The lower shell of our stand is a tray of 4 mm ABS, and its long side walls are floppy. Design a stiffener for the inside of each; ten a year.

Measure from the tray's rim, at the middle of the wall. The wall is straight for 850 mm and leans outward 3° toward the rim. The floor lies 147 mm below the rim, with an 8 mm radius at the wall. A rubber band 10 mm high sits on the rim and is held by 3.5 × 16 mm tapping screws at 0 and ±400 mm, 5 mm above it. Two more such screws come through the wall at ±220 mm, 116 mm below the rim. The upper shell starts above the band. Its inner face is in line with the tray's at the rims but leans inward 3° going up, and the stiffener should keep it in line. Stay within 15 mm of the wall and 20 mm above the rim.

A flat board against the wall gives stiffness and something for the screws to bite, so I rout it from 12 mm plywood. A 16 mm screw through the 4 mm wall uses its full thickness.

It is 840 mm long, 5 mm short of the straight wall at each end. It reaches from 132 mm below the rim, clear of the floor's radius, to 18 mm above it. That puts 8 mm inside the upper shell, enough to locate it.

There the two walls lean opposite ways. A plain board would foul the upper shell by about 1.4 mm at its top edge. A rebate 2 mm deep, starting 9 mm above the rim, leaves roughly 0.6 mm. Five 2.8 mm pilot holes match the screws, and the corners are rounded to 6 mm.

CAD program (FreeCAD, mm):

```python
"""Batten. Stiffens a long wall of the tray (the pan), and takes the screws of the band; its rebated edge stands inside the upper shell (the hood).

x runs along the wall from its middle, and y up the wall from the rim; z = 0 is the face away from the wall, and z = 12 lies against it.
"""

import FreeCAD as App
import Part
from FreeCAD import Vector

PILOT = 2.8
BAND_HEIGHT = 10
PLY = 12
BAND_SCREW_X, PAN_SCREW_X, PAN_SCREW_DOWN = (-400, 0, 400), (-220, 220), 116
BATTEN_LENGTH, BATTEN_DOWN, BATTEN_UP, REBATE_AT, REBATE = 840, 132, 18, 9, 2  # from the pan's rim

BATTEN_PILOTS = [(x, BAND_HEIGHT / 2) for x in BAND_SCREW_X] + [(x, -PAN_SCREW_DOWN) for x in PAN_SCREW_X]

half = BATTEN_LENGTH / 2
piece = Part.makeBox(BATTEN_LENGTH, BATTEN_DOWN + BATTEN_UP, PLY, Vector(-half, -BATTEN_DOWN, 0))
piece = piece.makeFillet(6, [e for e in piece.Edges if abs(e.Length - PLY) < 1e-6])

holes = [Part.makeCylinder(PILOT / 2, PLY, Vector(x, y, 0)) for x, y in BATTEN_PILOTS]
rebate = Part.makeBox(BATTEN_LENGTH, BATTEN_UP - REBATE_AT, REBATE, Vector(-half, REBATE_AT, PLY - REBATE))

result = piece.cut(holes + [rebate])
Part.show(result)
```
